- What it does: seals a hand-tightened screw cap on the rim of a laboratory carboy.
- Datum: the cap's flat ceiling and axis.
- Cap: a round ring, 60.6 mm outside diameter and 7 mm deep, stands down from the ceiling; the cap's wall is 77 mm inside. The gasket lives between the two, must not drop out, and is taken out for washing by hand.
- Neck rim: a flat land, 66.6 to 69.4 mm diameter, stops 3.5 mm below the ceiling when the cap is tight. It turns against the gasket as it closes.
- Closing torque is limited to 6 N m, so the seal must be soft.
- Water, buffers, 70% ethanol, dilute bleach; 0 to 60 °C in use, 121 °C in the autoclave. Only the PP cap and its gasket go in there, off the carboy, whose HDPE is good for 70 °C only.
- 20,000 a year, at low tool cost.

With a flat ceiling above and a flat land below, a plain ring is enough, and a plain ring can be cut from sheet with a steel-rule die instead of moulded. Silicone stands the autoclave and the cleaning agents. A soft grade, 40 Shore A, keeps the closing torque down.

The sheet is 4 mm thick. In a 3.5 mm gap the land presses it by about 0.5 mm, or 12%.

The hole is 58.5 mm, so the gasket is stretched 3.6% over the 60.6 mm ring and grips it without glue. The outside is 74.5 mm, which still clears the cap's 77 mm wall after stretching. The land stays at least 2.5 mm inside both edges, so a slightly off-centre gasket still seals.

CAD program (OpenSCAD, mm):

```openscad
// Cap gasket.

$fn = 192;

gasket_od = 74.5;
gasket_id = 58.5;
gasket_t = 4;  // 40 Shore A, squeezed 0.5 by the rim

eps = 0.01;

module gasket() {
    difference() {
        cylinder(d = gasket_od, h = gasket_t);
        translate([0, 0, -eps])
            cylinder(d = gasket_id, h = gasket_t + 2 * eps);
    }
}

gasket();
```
